The palm rests on this grip of one-handed grass shears and presses with 150 N about 48 mm behind the root of the steel tang that carries it. The tang is 3.04 mm thick, tapers from 12 to 9 mm over 50 mm, and has a 0.6 mm barb underneath from 14.6 to 19 mm behind its root; ahead of the root, frame and lever lie side by side, 6.1 mm thick, the lever on the right, and the lever swings. They meet in the middle plane of the grip, which also holds the tang's right face and the return spring's axis. Measured from the root along and square to the tang, a 10.8 mm return spring (8.2 mm inside, up to 56 N) ends 9 mm back and 11.5 mm below, leaning 29° forward as it goes down, and a 3 mm lock pin with a 16 × 12 mm thumb button on the right and a 7 mm head on the left slides 7.5 mm forward and 10° downward from 10 mm ahead and 4.8 mm below; a soft layer is moulded over the back, and 100,000 a year must stand sun and rain.

Sunlight decides the material: ASA, injection moulded, with slides for the tang slot and for the openings above and below.

The slot is 0.09 mm tighter than the tang in thickness and width, and the grip is pushed on warm. The barb then drops into a window from 14.4 to 20.2 mm, which a core from below forms. This hold is close to moulding scatter, so it needs a pull test.

The front is hollow underneath for the moving lever. The spring sits in a flared pocket with a peg inside the coil, 7.8 mm across at its root, so the spring cannot slip sideways. On the right, a 2.5 mm deep recess guides the button. A slot lets the pin through to a room for its head on the left.

The body is 18 mm wide. Grooves along the back thin the heavy sections and key the soft layer, which lies in a 1.5 mm deep step with nine ribs a side.

The part in build123d (millimetres):

```python
"""Upper grip.

x runs to the left, y to the back and z up. The middle of the tang's root is at y = 47.3, z = 52.8;
from there the tang rises 22 degrees toward the back. Its right face lies on x = 0, the middle of the grip.
"""

from functools import cache
from itertools import accumulate
from math import atan2, cos, degrees, dist, radians, sin, tan
from build123d import *

def turned(u, v, angle, about=(0, 0)):
    """The point (u, v) of axes that are turned by angle and start at about."""
    c, s = cos(radians(angle)), sin(radians(angle))
    return about[0] + u * c - v * s, about[1] + u * s + v * c


PLATE = 3.04
TIGHT = 0.09
DRAFT = 1
HINGE = (23, 30)
LOCK_ANGLE, LOCK_U, LOCK_V, LOCK_STROKE, LOCK_PIN = 32, 22, 3.5, 7.5, 3
LOCK = Plane((0, *HINGE), x_dir=(0, *turned(1, 0, LOCK_ANGLE)), z_dir=(1, 0, 0))
BUTTON, BUTTON_V, RECESS = (16, 12, 7.5), 7, 2.5
LOCK_HEAD = (7, 1)
BARB, WINDOW = [(14.6, 0, 0), (14.6, 0.6, 0.2), (19, 0, 0)], (14.4, 20.2, 10)


def tang(root, angle, length, wide, narrow, barbed=0):
    """A tapered tang, from its lower root to its upper one, with a barb below (-1) or above (+1)."""
    return [(*turned(u, side * ((wide - (wide - narrow) * u / length) / 2 + rise), angle, root), r)
            for side in (-1, 1) for u, rise, r in [(0, 0, 0), *(BARB if side == barbed else ()), (length, 0, 3)][::-side]]


UPPER_TANG, LOWER_TANG = ((47.3, 52.8), 22, 50, 12, 9), ((38.5, 6.7), -3, 56, 13, 9)
GRIP_HALF, SKIN = 9, 1.5
UPPER_ROWS = ((17.3, 46, 3), (19.8, 54, 3.5), (26, 61, 4), (34, 63.7, 4.5), (45, 65.7, 7), (59, 70, 8), (83, 77.7, 8), (104, 83, 7.5), (118, 85.3, 6),
              (127, 85.7, 3.8), (132.3, 83.7, 3), (134, 79.3, 3), (131, 75.3, 3.3), (123, 72, 4), (107, 66, 4), (90, 59.5, 4), (76, 52.7, 4), (64, 43.3, 4),
              (54, 36.3, 4), (43, 32.8, 3.5), (33, 33, 3), (24.5, 36.8, 2.5), (19, 40.7, 2.4))
UPPER_PAD = [(35, 75, 0), (35, 58, 3), (44, 57, 3), (66, 64.7, 0), (95, 74, 0), (126, 82, 2), (126, 98, 0)]
UPPER_RIBS = (36, 73, 9.5, 3, 25, (1.5, 3, 3, 1.5, -0.5, -2.5, -5, -8, -10.5))  # angle, first place, pitch, width, length, tips
UPPER_AT, LOWER_AT = (Pos(0, *root) * Rot(angle, 0, 0) for root, angle, *_ in (UPPER_TANG, LOWER_TANG))
UPPER_GROOVES = [(-5.7, -2, 0.5, 8, -6), (-5.7, -2, 10, 18, -8.7), (-5.7, -2, 20, 51, -6.7), (4.6, 6.1, 0.5, 25, -6.2), (4.6, 6.1, 27, 51, -5.3), (-5.5, -1.4, 52.5, 82, -6.7), (1.4, 5.5, 52.5, 82, -6.7)]
TAIL_POCKETS = [(-4.8, -1, 80, 87, -2), (1, 4.8, 80, 87, -2)]
SEAT_POCKETS = [(-5.6, 5.6, -4, 2, -8), (-0.5, 4.5, 11, 23, -7.5)]  # left open, before and behind the spring
HOLLOW, HOLLOW_HALF = [(-22.5, 7.8, 2), (-16, 11.7, 3), (-1.5, 9.3, 1), (-1, -50, 0), (-34, -50, 0), (-33, -8.5, 0)], 4.5  # under the upper grip's head
SPRING_FOOT, SPRING_HEAD = (56, 14), (60, 45.5)  # the floors of its seats
SPRING_LEAN = degrees(atan2(SPRING_HEAD[0] - SPRING_FOOT[0], SPRING_HEAD[1] - SPRING_FOOT[1]))
RETURN_SPRING = (1.3, 10.8, 9, 41.5, dist(SPRING_FOOT, SPRING_HEAD))


def outline(corners):
    """The face inside a list of corners."""
    with BuildSketch() as sketch:
        with BuildLine():
            FilletPolyline([c[:2] for c in corners], radius=[c[2] for c in corners], close=True)
        make_face()
    face = sketch.face()
    return face if face.normal_at().Z > 0 else -face


def prism(face, plane, start, end):
    return Solid.extrude(plane.offset(start) * face, plane.z_dir * (end - start))


def lock_slot(width, length, aside=0):
    """A slot in side view, along the travel of the lock pin."""
    with BuildSketch() as slot:
        with Locations(turned(LOCK_U - LOCK_STROKE / 2, LOCK_V + aside, LOCK_ANGLE, HINGE)):
            SlotOverall(length, width, rotation=LOCK_ANGLE)
    return slot.face()


def button_at(u=0):
    return LOCK * Pos(LOCK_U + u, BUTTON_V, RECESS - GRIP_HALF)


@cache
def shell(rows, wall=0):
    """The +x half of a grip, wall under its skin: the side outline is drawn in as it nears the flat side face."""
    points = [Vector(0, y, z) for y, z, _ in rows]
    places = [0, *accumulate((b - a).length for a, b in zip(points, points[1:] + points[:1]))]
    crown = Edge.make_spline(points, periodic=True, parameters=places)
    inward = [crown.tangent_at(p).cross(Vector(1, 0, 0)) for p in points]
    sections = []
    for across, fall in ((0, 0), (0.3, 0.04), (0.58, 0.17), (0.8, 0.38), (0.94, 0.66), (1, 1)):
        loop = [p + n * (wall + (row[2] - wall) * fall) + Vector((GRIP_HALF - wall) * across, 0, 0) for p, n, row in zip(points, inward, rows)]
        sections.append(Wire(Edge.make_spline(loop, periodic=True, parameters=places)))
    return Solid.make_loft(sections)


def pad_room(rows, back, ribs):
    """The +x half of the room that the soft pad takes out of a grip: its back and its ribs, down to the skin's depth."""
    angle, first, pitch, width, length, tips = ribs
    with BuildSketch() as shape:
        add(outline(back))
        for k, tip in enumerate(tips):
            with Locations(turned(first + k * pitch, tip + length / 2, angle)):
                RectangleRounded(width, abs(length), 0.5, rotation=angle)
    return prism(shape.face(), Plane.YZ, 0, GRIP_HALF + 1) - shell(rows, SKIN)


def groove(x0, x1, u0, u1, floor, rise):
    with BuildPart() as blade:
        with BuildSketch(Plane.XY.offset(floor)):
            with Locations(((x0 + x1) / 2, (u0 + u1) / 2)):
                Rectangle(x1 - x0, u1 - u0)
        with BuildSketch(Plane.XY.offset(floor + rise)):
            with Locations(((x0 + x1) / 2, (u0 + u1) / 2)):
                Rectangle(x1 - x0 + DRAFT, u1 - u0 + DRAFT)
        loft(ruled=True)
    return blade.part


def grooves(place, sizes, rise):
    return [place * groove(*size, rise) for size in sizes]


def upper_cores():
    return [*grooves(UPPER_AT, UPPER_GROOVES, 45), *grooves(UPPER_AT, TAIL_POCKETS, -45)]


def spring_seat(end, way, angle, depth=50):
    """A pocket for one end of the return spring. It flares from the spring's axis to the square of the tang, along which its core draws."""
    radius, fan = RETURN_SPRING[1] / 2 + 0.3, depth * tan(radians(SPRING_LEAN + angle)) / 2
    with BuildPart() as seat:
        with BuildSketch():
            Circle(radius)
        with BuildSketch(Plane.XY.offset(way * depth)):
            with Locations((0, -way * fan)):
                Ellipse(radius + 2, radius + 2 + fan)
        loft(ruled=True)
        if way < 0:  # a peg inside the coil
            Cone(1.9, 3.9, 3.3, align=(Align.CENTER, Align.CENTER, Align.MAX), mode=Mode.SUBTRACT)
    return Pos(0, *end) * Rot(-SPRING_LEAN, 0, 0) * seat.part


def window(place, side, x):
    """The hole in which a tang's barb catches, from the plate's -x face at x."""
    start, end, height = WINDOW
    return place * Pos(x + PLATE / 2, (start + end) / 2, side * height / 2) * Box(PLATE - TIGHT, end - start, height)


def upper_seat():
    return spring_seat(SPRING_HEAD, -1, UPPER_TANG[1])


def hollows():
    taper = outline([(-HOLLOW_HALF - 1, -50, 0), (HOLLOW_HALF + 1, -50, 0), (HOLLOW_HALF, 15, 0), (-HOLLOW_HALF, 15, 0)])
    head = prism(outline(HOLLOW), Plane.YZ, -GRIP_HALF, GRIP_HALF) & prism(taper, Plane.XZ, 0, 50)
    return [UPPER_AT * head, *grooves(UPPER_AT, SEAT_POCKETS, -45), window(UPPER_AT, -1, 0)]


def socket(root, angle, length, wide, narrow, x):
    """The slot that grips a tang, from the plate's -x face at x."""
    lead = [(*turned(-60, side * (wide / 2 + 1), angle, root), 0) for side in (1, -1)]
    return prism(outline(tang(root, angle, length + 0.5, wide - TIGHT, narrow - TIGHT) + lead), Plane.YZ, x + TIGHT / 2, x + PLATE - TIGHT / 2)


def upper_slot():
    """The tang's slot, and in front of it the mouth for frame and lever."""
    root, angle = UPPER_TANG[:2]
    mouth = [(*turned(u, v, angle, root), 0) for u, v in ((-60, -14.5), (-21, -13.5), (-21, 6.3), (-60, 7.3))]
    return prism(outline(mouth), Plane.YZ, -PLATE - 0.3, PLATE + 0.3) + socket(*UPPER_TANG, 0)


def lock_rooms():
    """The button's recess; behind it the slot for the lock pin and on the far side the room for its head and spring."""
    with BuildSketch(button_at(-LOCK_STROKE / 2)) as recess:
        RectangleRounded(BUTTON[0] + LOCK_STROKE + 1, BUTTON[1] + 0.5, 4.8)
    return [extrude(recess.sketch, -2 * RECESS, taper=-DRAFT), prism(lock_slot(LOCK_PIN + 0.5, LOCK_STROKE + LOCK_PIN + 0.6), Plane.YZ, -GRIP_HALF, GRIP_HALF),
            extrude(Plane.YZ.offset(PLATE) * lock_slot(LOCK_HEAD[0] + 1, LOCK_STROKE + LOCK_HEAD[0] + 1), GRIP_HALF, taper=-DRAFT)]


rows = UPPER_ROWS
back = UPPER_PAD
ribs = UPPER_RIBS
rooms = [upper_slot(), *hollows(), upper_seat(), *lock_rooms(), *upper_cores()]

half = shell(rows) - pad_room(rows, back, ribs)
with BuildPart() as body:
    add([half, half.mirror(Plane.YZ)])
    add(rooms, mode=Mode.SUBTRACT)

result = body.part
```
